Fuel reaches the throat of a model carburettor through this part. Distances run along its axis from the centre of the throat.
- It is held for good in a 6 mm bore of the aluminium body, from 4.5 to 20, where the bore opens on a flat end 10.4 mm across.
- Metered fuel arrives from one side, through a 5 mm hole centred at 16. It may leak neither into the throat nor outside.
- Fuel leaves at 0, towards a needle that tapers from 1.5 to 0.8 mm and shuts the outlet when screwed home.
- The throttle slide comes over the outlet at idle, with a recess 3.6 mm wide that reaches to 2.5 mm beyond the outlet.
- Its angle about the axis cannot be controlled at assembly.
- Methanol fuel at about 0.1 bar. 20,000 a year.

Brass C360 stands the fuel and cuts cleanly at small bores, so the bar comes off an automatic lathe, with one cross hole drilled afterwards.

The shank is 6.03 mm and is pressed into the 6 mm bore; the fit both holds and seals it. A flange of 8 mm, 1 mm thick, stops it at the body's end and so puts the outlet at the centre of the throat.

At 16 the shank is turned down to 4 mm over a length of 2 mm. This ring fills with fuel, so the single 1.2 mm cross hole is fed at whatever angle the bar goes in.

The jet is a 1.5 mm bore, drilled from the outlet to just past the cross hole, and the needle shuts on its edge. The nose is 3 mm outside: 0.3 mm clear all round in the slide's recess, with 0.75 mm of wall round the jet.

CAD program (FreeCAD, mm):

```python
"""Spray bar. The outlet is at the origin, and the brief's distances run toward -z."""

import FreeCAD as App
import Part
from FreeCAD import Vector

PRESS = 0.03
SLIDE_FLOOR = -4.5
TAIL_END = 20
SPRAY_D = 6
JET_D = 1.5
NEEDLE_Y = 16
SPRAY_R = (SPRAY_D + PRESS) / 2
SPRAY_BAR = [(1.2, 0), (1.5, -0.3), (1.5, SLIDE_FLOOR - 0.5), (SPRAY_R - 0.3, SLIDE_FLOOR - 0.5), (SPRAY_R, SLIDE_FLOOR - 1.3), (SPRAY_R, 1 - NEEDLE_Y), (2, 1 - NEEDLE_Y), (2, -1 - NEEDLE_Y),
             (SPRAY_R, -1 - NEEDLE_Y), (SPRAY_R, -TAIL_END), (4, -TAIL_END), (4, -TAIL_END - 1)]


def spun(outline):
    """An outline revolved about z, closed along the axis."""
    points = [(0, outline[0][1]), *outline, (0, outline[-1][1])]
    wire = Part.makePolygon([Vector(r, 0, z) for r, z in points + points[:1]])
    return Part.Face(wire).revolve(Vector(0, 0, 0), Vector(0, 0, 1), 360)


def drilled(d, mouth, end):
    """A blind hole with the drill's point."""
    tip = end + 0.3 * d * (1 if end > mouth else -1)
    points = [(0, mouth), (d / 2, mouth), (d / 2, end), (0, tip)]
    wire = Part.makePolygon([Vector(r, 0, z) for r, z in points + points[:1]])
    return Part.Face(wire).revolve(Vector(0, 0, 0), Vector(0, 0, 1), 360)


FEED_D = 1.2

feed = Part.makeCylinder(FEED_D / 2, 4, Vector(0, 0, -NEEDLE_Y), Vector(0, 1, 0))

result = spun(SPRAY_BAR).cut(drilled(JET_D, 0, -NEEDLE_Y - 1)).cut(feed)
Part.show(result)
```
